Sorted drops fall into four 12 x 75 mm tubes. Design the holder that carries them and slides out by hand.

Datum: the undeflected stream where it leaves the sorting block's flat underside. The tubes stand at ±7.5 and ±22.5 mm across, in line with the stream, with their mouths 72 mm below the block.

Rails under the block guide the holder from front to back. Their ledges lie 4 mm below the block and are 87.6 mm apart; above the ledges the walls are 94.4 mm apart. The rails start 25 mm before the stream. A stop face lies 12 mm behind it, with 6 mm magnets at ±36 mm across, 6 mm down, 0.8 mm behind the surface. They should hold the holder home, yet let go at about 12 N.

There are 200 mm free below the block and 100 mm before the stream. Tubes hold up to 5 ml. Saline, ethanol wipes. 200 a year.

Everything hangs from the rails, so the holder is a frame: two lips, two legs 10 mm wide and a deck that holds the tubes' lower ends. I mill it from acetal, which slides well and bears ethanol.

The lips are 3.8 mm thick and span 94 mm, for 0.2 mm of play at each side. Chamfers of 1.5 mm round the rear face lead them in.

The tube holes are 12.8 mm wide and 32 mm deep, ending 147 mm below the block. That puts a 75 mm tube's mouth at 72. At 15 mm pitch, 2.2 mm of wall remains between holes. The legs' inner faces are 62 mm apart and clear the outer tubes by 2.5 mm.

A bar across the front, 8 mm thick and reaching from the lips' level to 26 mm below the block, is the grip; pulling there hardly tilts the holder. Two 6 mm holes from the front take magnets behind 0.8 mm of acetal, opposite those in the stop.

CAD program (OpenSCAD, mm):

```openscad
// Collection holder.

$fn = 96;

BLOCK_FRONT = -25;
BLOCK_H = 158;
CAVITY_BACK = 12;
HOLDER_MAGNETS = [for (s = [-1, 1]) [s * 36, -BLOCK_H - 6]];
MAGNET_FLOOR = 0.8;
// for 12 x 75 tubes
TUBE_HOLE = 12.8;
TUBE_PLACES = [-22.5, -7.5, 7.5, 22.5];
HOLDER_W = 41;
HOLDER_DECK = -115;
HOLDER_FLOOR = -147;
LEAD_IN = 1.5;
GRIP_Y = -35;
GRIP_H = 26;
eps = 0.01;

hole = TUBE_HOLE;
places = TUBE_PLACES;
deck = HOLDER_DECK;
w = HOLDER_W;

function arc(x, z, r, from, to) =
    let (steps = $fn / 4)
    [for (i = [0 : steps]) let (a = from + (to - from) * i / steps) [x + r * cos(a), z + r * sin(a)]];

// A closed outline from its right half.
function both_sides(half) =
    concat(half, [for (i = [len(half) - 1 : -1 : 0]) [-half[i][0], half[i][1]]]);

// Right half outlines (x, z), drawn in by t on all sides.
function lip(t = 0) = concat(
    arc(w + 2.7, -4 - 2.7, 2.7 + t, 180, 90),
    [[w + 6 - t, -4 + t], [w + 6 - t, -0.2 - t]]
);

function legs(t = 0) = concat(
    arc(w - 3, HOLDER_FLOOR, 3 - t, -90, 0),
    lip(t),
    [[w - 10 + t, -0.2 - t]],
    arc(w - 10 - 2.7, deck + 2.7, 2.7 + t, 0, -90)
);

function grip() = concat(arc(w - 3, -GRIP_H + 3, 3, -90, 0), lip());

// Legs and tube block, with a lead-in chamfer all round the back face.
module legs_body() {
    rings = [[-CAVITY_BACK, 0], [CAVITY_BACK - LEAD_IN, 0], [CAVITY_BACK, LEAD_IN]];
    n = len(both_sides(legs()));
    polyhedron(
        points = [for (ring = rings) for (p = both_sides(legs(ring[1]))) [p[0], ring[0], p[1]]],
        faces = concat(
            [[for (i = [n - 1 : -1 : 0]) i]],
            [for (k = [0, 1]) for (i = [0 : n - 1])
                let (j = (i + 1) % n)
                [k * n + i, k * n + j, (k + 1) * n + j, (k + 1) * n + i]],
            [[for (i = [0 : n - 1]) 2 * n + i]]
        ),
        convexity = 6
    );
}

module grip_body() {
    translate([0, -CAVITY_BACK + eps, 0])
        rotate([90, 0, 0])
            linear_extrude(-CAVITY_BACK - GRIP_Y + eps, convexity = 4)
                polygon(both_sides(grip()));
}

// Countersunk tube hole, with the space above it kept clear.
module tube_hole() {
    depth = deck - HOLDER_FLOOR;
    r = hole / 2;
    rotate_extrude()
        polygon([[0, -depth], [r, -depth], [r, -0.6], [r + 0.6, 0], [r + 0.6, depth], [0, depth]]);
}

difference() {
    union() {
        legs_body();
        grip_body();
    }

    translate([10 - w, BLOCK_FRONT - 2, -GRIP_H - eps])
        cube([2 * (w - 10), 2 - BLOCK_FRONT, GRIP_H + eps]);

    for (x = places)
        translate([x, 0, deck])
            tube_hole();

    for (m = HOLDER_MAGNETS)
        translate([m[0], GRIP_Y - eps, m[1] + BLOCK_H])
            rotate([-90, 0, 0])
                cylinder(d = 6, h = CAVITY_BACK - MAGNET_FLOOR - GRIP_Y + eps);
}
```
